Two of these go into every toy, 80,000 a year, to keep a small roller on its post. The post is 4.2 mm thick and 1.7 mm long, with a hexagonal socket in its end, 2.0 mm across flats and 2.3 mm deep. From the post's end toward the frame there are 3.2 mm of free room. The roller has a 4.4 mm bore and, around the post's end, a recess 5.7 mm across. When the toy leans, a hard push on the roller can press it against this piece with 4 N. A child pushes it in by thumb and it stays there.

It only has to be wider than the roller's bore and stay in its socket, so it is a headed peg, moulded in ABS.

The head is 5.2 mm across: 0.4 mm of overlap on each side of the 4.4 mm bore, and 0.25 mm clear inside the recess. It is 1.5 mm thick, which gives a thumb something to hold and leaves 1.7 mm to the frame. The peg is 2.07 mm thick and 2.2 mm long. In a 2.0 mm hexagon it grips on six lines, and the corners give the plastic somewhere to go. It is 0.1 mm shorter than the socket, so the head always seats on the post and the roller's play stays as set.

A 0.3 mm lead-in starts the peg. Four notches and a dimple dress the head. The mould parts under the head and needs no slide.

CAD program (FreeCAD, mm):

```python
"""Cap. Presses into an arm's post and keeps the roller on it."""

import FreeCAD as App
import Part
from FreeCAD import Vector

PRESS = 0.07
LEAD = 0.3  # lead-in chamfer
PEG_D = 2.0
CAP_D = 5.2
CAP_H = 1.5
CAP_PEG_L = 2.2


def boss(d, tip, root, draft):
    """A drafted cylinder, d across at level tip and wider at level root."""
    height = root - tip
    return Part.makeCone(d / 2, d / 2 + height * draft, height, Vector(0, 0, tip))


def peg(d, root, tip):
    shank = Part.makeCylinder(d / 2, root - tip - LEAD, Vector(0, 0, tip + LEAD))
    lead = Part.makeCone(d / 2 - LEAD, d / 2, LEAD, Vector(0, 0, tip))
    return shank.fuse(lead)


def cap_head(low, thick):
    head = Part.makeCylinder(CAP_D / 2, thick, Vector(0, 0, low))
    notch = Part.makeBox(1.0, 1.0, thick, Vector(CAP_D / 2 - 0.5, -0.5, low))
    notches = [notch.rotated(Vector(0, 0, 0), Vector(0, 0, 1), 90 * i) for i in range(4)]
    return head.cut(notches + [boss(1.4, low + thick - 0.7, low + thick, 0.4)])


cap = cap_head(0, CAP_H).fuse(peg(PEG_D + PRESS, 0, -CAP_PEG_L)).removeSplitter()

result = cap
Part.show(result)
```
